Needed: the front closure of an air cylinder, which also guides and seals its 12.65 mm rod. Datum: the step in the bore that it seats on, z outward, mm.

Outside the step the bore is 41.3, with a retaining ring from z 2.05 and the housing's face at z 7.6. Inside it is 39.3, sealed by a 36 x 2 O-ring. Air enters between z -5.05 and -8.55 and must reach the piston.

Bought parts on the rod: a bronze bushing, 15.94 x 19.05 long, pressed in; a U-cup, 19.05 x 3.2; and outside it a snap-in wiper, 19.05 x 2.8 with a 15.9 lip root 1.2 long. A stop tube, 32 outside, with a 23.0 bore, 13.5 deep and chamfered 0.3, is pressed on from inside, ends at z -12 and pushes outward with 3.5 kN.

7 bar, dust outside. Volume: 600.

Rod bushing, seals and bore must be concentric, so flange, land, spigot, bushing seat and seal grooves are turned in one chucking, from 6061 bar.

A flange 41.1 x 2.05 mm fills the space between step and ring. Behind it a 39.2 mm land centres the gland. Its groove floor of 36.1 mm leaves 1.6 mm for a 2 mm cord, a 20% squeeze. The land is 5 mm long and stops just short of the air entry; from there the body narrows to 28 mm, so air passes round it.

At z -12 the 28 mm nose forms the shoulder for the stop tube, which presses on about 152 mm²: 3.5 kN gives 23 MPa. The spigot beyond is 23.05 mm, a light press in the tube.

The bushing is pressed from the rear into a 15.88 mm seat, 0.06 mm under its own size, against a shoulder. Ahead of it lie the cup's groove, 4 mm wide, and the wiper's, with 2 mm lands. The front ends 0.55 mm inside the housing.

The model, in FreeCAD:

```python
"""Gland. Closes the front of the cylinder and holds the rod's bushing, seal and wiper."""

import math
import FreeCAD as App
import Part
from FreeCAD import Vector

EDGE_BREAK = 0.3
LEAD_IN = 0.5
SEAL_LEAD = LEAD_IN / math.tan(math.radians(30))  # length of the 30 degree lead-in of the press fits
SEAT_D, SEAT_DEPTH = 41.3, 7.6  # takes the flange, and ends short of the air entry
CAP_BORE = 39.3
RING_GROOVE_W = 1.75
RING_MARGIN = 3.8
FLANGE_D, FLANGE_T = SEAT_D - 0.2, SEAT_DEPTH - RING_MARGIN - RING_GROOVE_W
CAP_LAND_D, CAP_LAND_L = CAP_BORE - 0.1, 5  # centres the cap and carries its O-ring
CAP_GROOVE_D = 36.1
CAP_GROOVE_W = 2.6
NOSE_D = 28  # air passes round it
GLAND_NOSE_L, SPIGOT_L, SPIGOT_PRESS = 12, 12.5, 0.05
BOSS_D, BOSS_L = 25.4, 5
ROD_CLEAR_D = 13
ROD_SEAL_OD = 19.05
ROD_SEAL_GROOVE_W = 4
WIPER_MOUTH_D, WIPER_MOUTH_L, WIPER_W, GLAND_LAND = 16.5, 1.2, 2.8, 2
ROD_BUSH_OD = 15.88
SPACER_SEAT_D = 23
GLAND_FRONT = FLANGE_T + BOSS_L
GLAND_REAR = -GLAND_NOSE_L - SPIGOT_L
WIPER_Z = GLAND_FRONT - WIPER_MOUTH_L - WIPER_W
ROD_SEAL_Z = WIPER_Z - GLAND_LAND - ROD_SEAL_GROOVE_W
ROD_BUSH_Z = ROD_SEAL_Z - GLAND_LAND
CAP_GROOVE_Z = -(CAP_LAND_L + CAP_GROOVE_W) / 2


def half_section(corners):
    """Face of a round shape, from its (diameter, z) corners."""
    points = [Vector(d / 2, 0, z) for d, z in corners]
    return Part.Face(Part.makePolygon(points + points[:1]))


spigot = SPACER_SEAT_D + SPIGOT_PRESS

# Outside, from the rear to the front; z = 0 lies on the step in the bore
outside = [
    # spigot
    (spigot - 2 * LEAD_IN, GLAND_REAR),
    (spigot, GLAND_REAR + SEAL_LEAD),
    (spigot, -GLAND_NOSE_L),
    # nose
    (NOSE_D - 2 * EDGE_BREAK, -GLAND_NOSE_L),
    (NOSE_D, -GLAND_NOSE_L + EDGE_BREAK),
    (NOSE_D, -CAP_LAND_L),
    # sealed land and its groove
    (CAP_LAND_D - 2 * EDGE_BREAK, -CAP_LAND_L),
    (CAP_LAND_D, -CAP_LAND_L + EDGE_BREAK),
    (CAP_LAND_D, CAP_GROOVE_Z),
    (CAP_GROOVE_D, CAP_GROOVE_Z),
    (CAP_GROOVE_D, CAP_GROOVE_Z + CAP_GROOVE_W),
    (CAP_LAND_D, CAP_GROOVE_Z + CAP_GROOVE_W),
    (CAP_LAND_D, 0),
    # flange
    (FLANGE_D, 0),
    (FLANGE_D, FLANGE_T - EDGE_BREAK),
    (FLANGE_D - 2 * EDGE_BREAK, FLANGE_T),
    # boss
    (BOSS_D, FLANGE_T),
    (BOSS_D, GLAND_FRONT - EDGE_BREAK),
    (BOSS_D - 2 * EDGE_BREAK, GLAND_FRONT),
]

# Bore, from the front to the rear
bore = [
    # wiper
    (WIPER_MOUTH_D, GLAND_FRONT),
    (WIPER_MOUTH_D, WIPER_Z + WIPER_W),
    (ROD_SEAL_OD, WIPER_Z + WIPER_W),
    (ROD_SEAL_OD, WIPER_Z),
    (ROD_CLEAR_D, WIPER_Z),
    # rod seal
    (ROD_CLEAR_D, ROD_SEAL_Z + ROD_SEAL_GROOVE_W),
    (ROD_SEAL_OD, ROD_SEAL_Z + ROD_SEAL_GROOVE_W),
    (ROD_SEAL_OD, ROD_SEAL_Z),
    (ROD_CLEAR_D, ROD_SEAL_Z),
    # bushing
    (ROD_CLEAR_D, ROD_BUSH_Z),
    (ROD_BUSH_OD, ROD_BUSH_Z),
    (ROD_BUSH_OD, GLAND_REAR + SEAL_LEAD),
    (ROD_BUSH_OD + 2 * LEAD_IN, GLAND_REAR),
]

gland = half_section(outside + bore).revolve(Vector(0, 0, 0), Vector(0, 0, 1), 360)

result = gland
Part.show(result)
```
